Each motor controller in a sealed drone hull gives off about 7 W, which must leave through a 2 mm plastic wall that is wet outside; 600 of these heat paths are needed a year. With the wall's outer skin as datum, the wall has a window of 38.6 x 17.6 mm, and a sponge ring of 52 x 25 outside lies behind it and needs a flat face 4.6 mm below the skin. A 1 mm outer frame must be stopped level with the skin by four M2.5 screws at ±16 and ±4 mm, none of which may open a path inside, and has a central opening of 26.6 x 14.2. Inside sit a controller of 36 x 22 mm on a soft 3 W/mK pad pressed to 2.25 mm, and a bracket with 12 mm wide feet that land 7.8 mm below the skin, on M2.5 screws 22.8 either side of the middle; air passes along the long side.

One block of 6061 aluminium, milled from two sides and anodised, carries the heat without a joint. A 38 x 17 mm plinth fills the window with 0.3 mm play, and its top is level with the skin. The frame therefore stops on metal, and tightening can't crush the sponge.

The 2 mm flange, 52 x 25, backs the sponge ring. Plinth and flange make 6.6 mm of metal, so the four frame holes can be drilled 5.4 deep and stay blind. Two pads, 1.2 mm high, meet the bracket's feet and lengthen its threads to 3.2 mm.

Three fins, 26 long, 22 high and 1.6 thick, stand 6 mm apart, which just fits the frame's opening. They run along the air. The block goes in from inside, fins first, so it needs 22 + 7.8 = 30 mm of free room behind the wall, and more if the controller is already on it.

The soft pad costs 7 W x 2.25 mm / (3 W/mK x 792 mm²) = 6.6 K. What the fins lose to slow, hot air has to be measured. Their height comes from an estimate: with the frame and the floor between them, fins 4.5 mm high would show the air only 20 cm². At 1 m/s, or about 25 W/m²K, 7 W would heat them by 7 / (0.0020 x 25) = 140 K, and controllers commonly cut back near 100 °C. At 22 mm they show 49 cm² and heat by 7 / (0.0049 x 25) = 57 K, so about 96 °C at the controller in air of 32 °C. That leaves only 4 K for what the measurement may add.

CAD program (OpenSCAD, mm):

```openscad
// Heat sink. Origin on the wall's outer skin, in the middle of the window, z outward; the flange lies inside and the fins stand outside. The plinth's top is the frame's seat, and so the gasket's compression stop.

$fn = 96;
eps = 0.01;

wall = 2;  // 1.6 to 2.4, and only the outside is exact
sink_flange = [52, 25, 2];
sink_flange_r = 6;
sink_plinth = [38, 17];
sink_r = 4;
fin_t = 1.6;
fin_h = 22;  // high enough to shed 7 W in slow air
fin_pitch = 6;
fin_l = 26;
sink_screw_xy = [16, 4];
sink_tap = 4.7;
sink_drill = 5.4;
sink_pad = [7.5, 1.2];  // length and height of the pads under the bracket's feet
bracket_screw_x = 22.8;
gasket_t = 4;  // soft closed-cell EPDM sponge: 21 N in all, and squeezed by 25 to 45% over the wall's scatter
gasket_squeeze = 1.4;
bracket_w = 12;
sides = [1, -1];
sink_z = gasket_squeeze - gasket_t - wall;  // the flange's face, under the skin and the gasket
sink_back_z = sink_z - sink_flange[2];
bracket_z = sink_back_z - sink_pad[1];

module rounded_rectangle(x, y, r) {
    offset(r = r) square([x - 2 * r, y - 2 * r], center = true);
}

module hole(d, depth) {
    translate([0, 0, -depth]) cylinder(d = d, h = depth + eps);
}

difference() {
    union() {
        // flange
        translate([0, 0, sink_back_z])
            linear_extrude(sink_flange[2])
                rounded_rectangle(sink_flange[0], sink_flange[1], sink_flange_r);

        // pads
        for (s = sides)
            translate([s * (sink_flange[0] - sink_pad[0]) / 2, 0, bracket_z])
                linear_extrude(sink_pad[1] + eps)
                    square([sink_pad[0], bracket_w], center = true);

        // plinth
        translate([0, 0, sink_z - eps])
            linear_extrude(-sink_z + eps)
                rounded_rectangle(sink_plinth[0], sink_plinth[1], sink_r);

        // fins
        for (i = [-1:1])
            translate([0, i * fin_pitch, -eps])
                linear_extrude(fin_h + eps)
                    square([fin_l, fin_t], center = true);
    }

    for (t = sides, s = sides)
        translate([s * sink_screw_xy[0], t * sink_screw_xy[1], 0]) {
            hole(2.5, sink_tap);  // M2.5, blind, so that no screw opens into the hull
            hole(2.05, sink_drill);
        }

    for (s = sides)
        translate([s * bracket_screw_x, 0, bracket_z - eps])
            cylinder(d = 2.5, h = sink_z - bracket_z + 2 * eps);  // M2.5
}
```
